This plate closes the underside of a quadcopter's frame. It clamps four 6 mm thick arms against an upper plate, which is 2.5 mm thick and locates the arms.

Positions are x aft and y to either side of the centre plane, in mm. M3 screws come up through the plate at (-39, 11.2), (12, 11.2), (-37.3, 24.6) and (19.5, 29.7). The arms' 2.5 mm dowels reach 2 mm into it at (-30, 4.5), (-31.5, 22.5), (1, 4.5) and (21, 23.5). M3 screws at (-90, 7.6) hold the camera cage, whose walls stand 10.5 mm from the centre plane between x = -95 and -77. A 16 x 12 mm light controller is glued on top at x = -58.

The two rear rotors, at x = 87, lift 18 N each. The craft is used outdoors and lands on grass. We need 2,000 a year, as light as the load allows.

Where the arms lie between the plates, this one is the lower skin of a sandwich, so it works mainly in tension and compression. I rout it from 2.5 mm 7075-T6 sheet and anodise it black; a routed outline needs no tooling at this volume.

Four windows take out weight. The largest, 22 x 24 mm, leaves two 6 mm strips, 30 mm² in all. With the nose held, the rear rotors put 36 N x 110 mm = 4 N m on that section. Over the 8.5 mm between the plates' mid-planes this is about 470 N, or 16 MPa. Here the front and rear arms leave a gap of about 20 mm with nothing between the plates, so the 36 N also bend the strips. If this plate takes half, 18 N x 10 mm = 180 N mm on a section modulus of 12.5 mm³ adds 14 MPa. The sum, about 30 MPa, is far below the 500 MPa or so at which 7075-T6 yields.

The first two windows leave 21 mm of solid plate for the light controller. The dowel holes are 2.6 mm, free on the pins, so the upper plate alone sets the arms and the two plates cannot fight. The screw holes are 3.2 mm. At the nose the plate is 20.6 mm wide, which leaves 0.2 mm to each wall of the cage. Outside corners have a 1.2 mm radius.

The part in CadQuery (millimetres):

```python
"""Bottom plate."""

import cadquery as cq

PLATE_T = 2.5
POST_X, POST_Y = (-39, 12, 63), 11.2
M3_CLEAR = 3.2
ARM_DOWEL_CLEAR = 2.6
ROUTER_R = 1.2
BOTTOM_OUTLINE = [(-93.5, 10.3), (-77, 10.3), (-73, 15), (-47, 15), (-43.5, 17.5), (-41.3, 28), (-33, 29.3), (-27.6, 26), (-24.8, 18), (-1, 18), (19.3, 35), (24, 33),
                  (26.2, 22.2), (19, 15), (17.5, 6)]
BOTTOM_WINDOWS = [(-76.5, 16, 12), (-41, 13, 10), (-14.5, 22, 24), (9, 9, 10)]
ARM_NUTS = [(-37.3, 24.6), (19.5, 29.7)]
ARM_DOWELS = [[(-30, 4.5), (-31.5, 22.5)], [(1, 4.5), (21, 23.5)]]
LUG_SCREW = (-90, 7.6)


def both(half):
    """A whole outline from the half at +y."""
    return [*half, *((x, -y) for x, y in reversed(half))]


def pairs(points):
    """Each point and its mirror image across the centre plane."""
    return [(p[0], side * p[1], *p[2:]) for p in points for side in (-1, 1)]


POSTS = pairs([(x, POST_Y) for x in POST_X])
DOWELS = [(x, side * y) for side in (-1, 1) for dowels in ARM_DOWELS for x, y in dowels]


def plate_windows(windows):
    cutters = cq.Workplane("XY")
    for x, length, width in windows:
        window = (
            cq.Workplane("XY")
            .center(x, 0)
            .rect(length, width)
            .extrude(PLATE_T)
            .edges("|Z")
            .fillet(3)
        )
        cutters = cutters.add(window)
    return cutters.combine()


BOTTOM_HOLES = POSTS[:4] + pairs(ARM_NUTS) + pairs([LUG_SCREW])

result = (
    cq.Workplane("XY")
    .polyline(both(BOTTOM_OUTLINE))
    .close()
    .extrude(PLATE_T)
    .edges("|Z")
    .fillet(ROUTER_R)
    .cut(plate_windows(BOTTOM_WINDOWS))
    .pushPoints(BOTTOM_HOLES)
    .circle(M3_CLEAR / 2)
    .cutBlind(PLATE_T)
    .pushPoints(DOWELS)
    .circle(ARM_DOWEL_CLEAR / 2)
    .cutBlind(PLATE_T)
)
```
